The electronics of an underwater vehicle lie in a dry pod made of two tubes, end to end. This part joins the tubes and keeps the sea out at 200 m, where it presses with 2 N/mm².

- The tubes are aluminium, 177.8 mm outside, and their ends stand 6 mm apart.
- From its end, each tube is bored 170 mm for 12 mm, slopes to 168 mm over the next 3 mm, and stays 168 mm to a depth of 30 mm.
- Each has three holes for M5 screws, 8 mm from its end, at 30°, 150° and 270°.
- A wiring loom passes through the middle; leave at least 100 mm open.
- The joint must come apart for service, and the outside should run on smoothly.
- 12 a year.

Two plugs back to back, with a ring between them, make the joint. The ring is 6 mm wide and 177.8 mm across, so it fills the gap flush with the tubes. Each plug enters its tube by 28 mm.

Near each tip is a groove 163.2 mm across for an O-ring of 3 mm cord. In the 168 mm seat the cord has 2.4 mm of room, a squeeze of a fifth. The tubes' wider mouths let the ring pass the screw holes untouched. Behind it the plug steps up to 169.9 mm, to fill the mouth.

The sea pushes the tubes together, so the six M5 screws only hold them in air. They must not leak, so their holes are blind, and that sets the wall. With a 142 mm bore it is 14 mm thick, and the drill stops over 3 mm short of the inside. At the groove 10.6 mm remains, where the hoop stress is only 2 × 81.6 / 10.6 = 15 MPa.

I turn it from 6061 tube, which wastes little metal.

CAD program (build123d, mm):

```python
"""Pod coupling."""

import functools
from math import cos, hypot, radians, sin
from build123d import *

pod_d = 177.8
pod_seat = 168
pod_ring = 6
pod_spigot = 28
pod_screw_at = 8
pod_relief = 12
SIDES = (1, -1)


def polar(r, angle):
    return (r * cos(radians(angle)), r * sin(radians(angle)))


def section(outside, inside=(), edge=0.5, start=0.0):
    """Half the section of a round piece along Z. Steps are (diameter, length), or (diameter, length, end diameter) for a taper.
    Outside corners are chamfered by edge, except beside a groove."""
    total, corners = sum(step[1] for step in outside), []
    for steps, way in ((outside, 1), (inside or [(0, total)], -1)):
        run, z = [], start
        for k, (d, length, *end) in enumerate(steps):
            near = [steps[j][0] for j in (k - 1, k + 1) if 0 <= j < len(steps)]
            groove = len(near) == 2 and length <= 6 and all(way * (other - d) > 0 for other in near)
            run += [(d / 2, z, groove), ((end or [d])[0] / 2, z + length, groove)]
            z += length
        corners += run[::way]
    corners = [c for c, before in zip(corners, corners[-1:] + corners) if hypot(c[0] - before[0], c[1] - before[1]) > 1e-6]
    points = []
    for before, here, after in zip(corners[-1:] + corners, corners, corners[1:] + corners[:1]):
        at, into, out = Vector(here[:2]), Vector(here[:2]) - Vector(before[:2]), Vector(after[:2]) - Vector(here[:2])
        cut = min(edge, 0.45 * into.length, 0.45 * out.length)
        square = into.normalized().cross(out.normalized()).Z > 0.99 and here[0] > 0 and not (before[2] or after[2]) and cut > 0.15
        points += [at - into.normalized() * cut, at + out.normalized() * cut] if square else [at]
    return Plane.XZ * Face(Wire.make_polygon(points))


def drill(at, along, d, depth):
    """The metal that a hole takes away."""
    return Solid.make_cylinder(d / 2, depth, Plane(at, z_dir=along))


def tap_hole(at, along, d, depth, pitch):
    """A blind tapped hole, with the core drilled two pitches deeper."""
    return drill(at, along, d, depth) + drill(at, along, d - pitch, depth + 2 * pitch)


def inward(r, angle, z):
    """A place on a round piece's outside, as a point and a way in."""
    return (*polar(r, angle), z), (*polar(-1, angle), 0)


pod_screw_angles = (30, 150, 270)
pod_recess = 142
pod_tap = 9
pod_land, pod_root = pod_seat + 1.9, pod_seat - 4.8  # an O-ring of 3 mm cord, squeezed by a fifth
pod_plug = [(pod_seat - 0.1, 5), (pod_root, 4), (pod_seat - 0.1, pod_spigot - pod_relief - 8.5), (pod_land, pod_relief - 0.5)]  # from the tip


def pod_screws(r, z):
    return [inward(r, a, z) for a in pod_screw_angles]


coupling_screws = [screw for s in SIDES for screw in pod_screws(pod_land / 2, s * (pod_ring / 2 + pod_screw_at))]


@functools.cache
def make_pod_coupling():
    length = 2 * pod_spigot + pod_ring
    with BuildPart() as part:
        revolve(section([*pod_plug, (pod_d, pod_ring), *pod_plug[::-1]], [(pod_recess, length)], 1, -length / 2), Axis.Z)
        add([tap_hole(*screw, 5, pod_tap, 0.8) for screw in coupling_screws], mode=Mode.SUBTRACT)
    return part.part


result = make_pod_coupling()
```
